We need a removable panel for the upper deck of a solar laminator, on the rear side, where people stand on a walkway to take it off. Heights are from the factory floor, depths from the outer skin.

- Each bay is 3,520 mm wide.
- The walkway's kerb runs 3 outside the skin and rises to 1,990.
- The panel hangs on a channel that is open to the front, 3 thick, from height 2,526 to 2,626, with its front edge 5 deep. Holes of 17 in the channel's flanges lie at the seams between bays, 19 deep.
- Another rail, flush with the skin, starts at 2,642.
- It must come off outward, without tools, in the hands of two people.
- An inductive guard switch in the channel must sense it at 5.
- The yearly number is 540.

One panel spans the whole bay, 3,516 x 633. In DC01 sheet of 2 it weighs about 38 kg, or 19 for each of its two carriers. Each gets a pair of hand holes, 110 x 36 and 570 apart, toward an end of the panel. The holes open into the channel, which keeps hands out of the machine. Each hand carries about 9.5 kg on an edge of a sheet only 2 thick, which would cut into the fingers if it stayed sharp from the laser: so the holes' edges are ground 0.3 at 45 degrees, on both faces, before the panel is coated.

The lower edge lies at 1,995, just 5 above the kerb. If it reached down to 1,985, the kerb would stand in the panel's way out.

The top fold rests on the channel, and slanted noses in the side flanges sit in the holes of its lower flange. They slope at 30 degrees, so the panel rises 12 while it comes out 20. Above it 14 is free.

Laser-cutting and folding suit so long a sheet without press tools. Flanges 25 deep stiffen it, and three slots in each long fold drain the wash before powder coating. The inductive switch senses steel from farther off than it would aluminium.

The model, in CadQuery:

```python
"""Upper rear panel.

The origin is the middle of its face, 2311.5 above the floor; y points up, and z out from the skin.
The panel's heights among the constants count from 1860 above the floor.
"""

import math
import cadquery as cq

BODY_W = 3650
DOOR_PITCH, DOORS = 720, 44
BODY_L = DOOR_PITCH * DOORS
STATIONS = ("cooling", "curing", "laminating")
STATION_L = BODY_L / len(STATIONS)
SKIN_X = BODY_W / 2
FRAME_X = SKIN_X - 50  # outer face of sills and columns
EDGE_BREAK = 0.3  # ground at 45 degrees on the cut edges that a hand meets
KICK_SHEET, PANEL_DEPTH, SEAM = 2, 25, 4
KICK_BOTTOMS, KICK_TOP = {"lower": 80, "upper": 135}, 768
PULL_L, PULL_W = 110, 36
KICK_PULL_IN = 285
KICK_PULL_Z = 698
KICK_RAIL_H = 100
RAIL_DEPTH = 45
RAIL_T = 3
HOOK_ANGLE = 30
HOOK_L = 12
HOOK_LIFT = 16
DRAIN_W = 5
REAR_PANELS = 3  # to a station and row
REAR_PITCH = STATION_L / REAR_PANELS


def span(size, middle=0):
    return middle - size / 2, middle + size / 2


def rounded_bar(plane, across, depth, length, radius):
    """A bar below z = 0 with its two upper long edges rounded."""
    return (
        cq.Workplane(plane)
        .moveTo(-across / 2, -depth)
        .vLineTo(-radius)
        .tangentArcPoint((radius, radius))
        .hLineTo(across / 2 - radius)
        .tangentArcPoint((radius, -radius))
        .vLineTo(-depth)
        .close()
        .extrude(length / 2, both=True)
    )


def folded(plane, across, depth, length, thick):
    """A sheet bent at right angles along two edges; the inside radius is one thickness."""
    outside = rounded_bar(plane, across, depth, length, 2 * thick)
    inside = rounded_bar(plane, across - 2 * thick, depth - thick, length, thick)
    return outside.cut(inside.translate((0, 0, -thick)))


def pan(width, height, depth, thick, drains):
    """A sheet with its face on z = 0 and four flanges folded back."""
    sheet = folded("XZ", width, depth, height - 4 * thick, thick).union(
        folded("YZ", height, depth, width - 4 * thick, thick)
    )
    # slots that part the long folds and let the wash run out before coating
    slots = (
        cq.Workplane("XY")
        .rarray(width / (drains + 1), height, drains, 2)
        .rect(DRAIN_W, 6 * thick)
        .extrude(3 * thick, both=True)
    )
    return sheet.cut(slots)


pitch = REAR_PITCH
bottom = KICK_BOTTOMS["upper"]

middle = (KICK_TOP + bottom) / 2
rail_top = KICK_TOP - KICK_SHEET - middle
seat = FRAME_X + RAIL_DEPTH - SKIN_X

panel = pan(pitch - SEAM, KICK_TOP - bottom, PANEL_DEPTH, KICK_SHEET, drains=3)

windows = (
    cq.Workplane("XY")
    .pushPoints([(x, KICK_PULL_Z - middle) for k in (1, 3) for x in span(pitch - 2 * k * KICK_PULL_IN)])
    .placeSketch(cq.Sketch().rect(PULL_L, PULL_W).vertices().fillet(4))
    .extrude(-KICK_SHEET)
)

# The hand holes' edges are broken on both faces of the sheet
pull_y = KICK_PULL_Z - middle
hole_walls = cq.selectors.BoxSelector(
    (-pitch / 2, pull_y - PULL_W, -KICK_SHEET), (pitch / 2, pull_y + PULL_W, 0)
)
panel = panel.cut(windows).faces(hole_walls).edges("not |Z").chamfer(EDGE_BREAK)

# Notches for the rail in both side flanges, with slanted hooks that hang in its holes
hook_top = rail_top - KICK_RAIL_H + RAIL_T
hook_bottom = rail_top - KICK_RAIL_H - HOOK_LIFT
tip = hook_top - HOOK_L * math.tan(math.radians(HOOK_ANGLE))
notches = (
    cq.Workplane("YZ")
    .polyline([
        (hook_bottom, -PANEL_DEPTH),
        (tip, -PANEL_DEPTH),
        (hook_top, HOOK_L - PANEL_DEPTH),
        (hook_top, seat),
        (hook_bottom, seat),
    ])
    .close()
    .extrude(pitch / 2, both=True)
)

# Room for the top of the rail
rail_room = (
    cq.Workplane("XY")
    .box(pitch, HOOK_LIFT, seat + PANEL_DEPTH, centered=(True, False, False))
    .translate((0, rail_top - HOOK_LIFT, -PANEL_DEPTH))
)

result = panel.cut(notches).cut(rail_room)
```
